Six times a year we need the moving piece of a gas-driven release lock. Zero is the upper face of the lock's base, and heights go up from there.

A 34 mm pedestal holds three steel segments in slots, from 44 to 55.6 mm. Your piece keeps them flush with the pedestal while they push outward with 8.7 kN each. After a stroke of 10 mm downward they must be free to move out by 4 mm. A keeper plate tops the pedestal at 59 mm.

The housing's bore is 48 mm, with a stop shoulder at 85.5 mm. The stroke ends on a collar, 37.5 mm across, whose top is at 32 mm and may be crushed by 1.5 mm. A spring, 44 mm outside and 38 inside, pushes your piece up with about 108 N.

Gas enters above, at 70 bar on average and 200 at the peak. It must not leak past. The segments and your piece both carry a PTFE film, friction 0.1.

This is a piston and a retaining ring in one, so I turn it from quenched and tempered 42CrMo4. Bore, relief and outside come from one chucking and stay concentric.

At the bottom a land, 10 mm high with a 34.1 mm bore, holds the segments in. Its wall is 6.9 mm, because they load it at only three points. Above it the bore opens to 42 mm. After the stroke this relief faces the segments and gives them their 4 mm.

Sliding under load takes 3 × 8.7 × 0.1 = 2.6 kN. The gas gives 7 × 1,810 = 12.7 kN.

The crown is 15 mm thick and stops 1.5 mm above the keeper at the end of the stroke, which is what the collar may crush. Two O-ring grooves for 44 × 2.5 lie in the crown. Lower down, over the relief, they would leave only 1 mm of wall.

The piece weighs about 0.33 kg, so at 10 g it pulls 32 N, and the spring holds it.

The part in FreeCAD (millimetres):

```python
"""Lock sleeve."""

import FreeCAD as App
import Part
from FreeCAD import Vector

PEDESTAL_D = 34
SEGMENT_Z = 44
SEGMENT_H = 12
KEEPER_T = 3
PISTON_D, RELIEF_D, SLEEVE_Z, SLEEVE_LAND, SLEEVE_STROKE, CROWN_T = 48, 42, 42, 10, 10, 15
COLLAR_CRUSH = 1.5
SLEEVE_TOP = SEGMENT_Z + SEGMENT_H + KEEPER_T + SLEEVE_STROKE + COLLAR_CRUSH + CROWN_T
SLEEVE_SEALS = (SLEEVE_TOP - 12, SLEEVE_TOP - 5)


def section(*corners):
    """Half the section of a round piece from (diameter, z) corners; a third number is that corner's chamfer."""
    points = []
    for k, (d, z, *chamfered) in enumerate(corners):
        here = Vector(d / 2, 0, z)
        for other in (corners[k - 1], corners[(k + 1) % len(corners)]) if chamfered else ():
            along = Vector(other[0] / 2, 0, other[1]) - here
            along.normalize()
            points.append(here + along * chamfered[0])
        points += [] if chamfered else [here]
    return Part.Face(Part.makePolygon(points + [points[0]]))


def turned(*corners):
    return section(*corners).revolve(Vector(0, 0, 0), Vector(0, 0, 1), 360)


d, land, crown = PISTON_D - 0.08, PEDESTAL_D + 0.1, SLEEVE_TOP - CROWN_T
grooves = [corner for z in SLEEVE_SEALS for corner in ((d, z - 1.7), (PISTON_D - 4, z - 1.7), (PISTON_D - 4, z + 1.7), (d, z + 1.7))]  # for O-rings 44 x 2.5

result = turned((land, SLEEVE_Z, 0.5), (d, SLEEVE_Z, 0.8), *grooves, (d, SLEEVE_TOP, 0.8), (0, SLEEVE_TOP), (0, crown), (RELIEF_D, crown),
                (RELIEF_D, SLEEVE_Z + SLEEVE_LAND), (land, SLEEVE_Z + SLEEVE_LAND))
Part.show(result)
```
